On a small traverse winch, one 3 mm wire rope leaves its drum and has to be turned through about 63 degrees by an idler. The rope's place on the drum wanders 28 mm along the axis over the full travel, and the idler must stay in line with it.

The idler runs on a fixed stainless pin, 13.9 mm in diameter with 52 mm of free length, parallel to the drum shaft and 71.7 mm from it. The drum's flanges are 72 mm across, so keep within 35 mm of the pin's centre. Rope pull is 340 N, which puts about 355 N on the pin, and the rope runs at 59 mm/s. There is brick dust about, and nobody will grease it. 300 needed yearly.

If the idler is free to slide on its pin, the rope itself keeps it in line, and no guide is needed. That calls for a plain bore that runs dry, hence acetal on the stainless pin.

The bore is 14 mm, 0.1 mm over the pin. The sheave is 12 mm wide, which leaves 40 mm of slide on the 52 mm pin for the 28 mm that the rope wanders. Bearing pressure is 355 / (14 x 12) = 2.1 MPa, and at 59 mm/s of rope the bore rubs at only 17 mm/s.

The rope runs at 24 mm radius. The groove is 5 mm wide with a round floor and 4.5 mm deep, so the 3 mm rope lies wholly below the rim and its side pull moves the sheave. At 54 mm outside, the rim clears the drum flange by over 8 mm. Rim, groove and bore are turned in one chucking, so they run true to each other.

The part in CadQuery (millimetres):

```python
"""Idler sheave. It slides along its pin as it turns, and so stays in line with the rope's turn on the drum."""

import cadquery as cq

LEAD_IN = 0.5
ROPE_D = 3
SHEAVE_W = 12
IDLER_R = 24
IDLER_D = 54
IDLER_GROOVE = 5
IDLER_BORE = 14

half, r, c = SHEAVE_W / 2, IDLER_BORE / 2, LEAD_IN

body = (
    cq.Workplane("XZ")
    .polyline([(r, -half), (IDLER_D / 2, -half), (IDLER_D / 2, half - c), (IDLER_D / 2 - c, half), (r + c, half), (r, half - c)])
    .close()
    .revolve(360, (0, 0, 0), (0, 1, 0))
)
groove = (
    cq.Workplane("XZ")
    .moveTo(IDLER_R - ROPE_D / 2 + 3 * IDLER_GROOVE / 2, 0)
    .slot2D(3 * IDLER_GROOVE, IDLER_GROOVE)
    .revolve(360, (0, 0, 0), (0, 1, 0))
)

result = body.cut(groove)
```
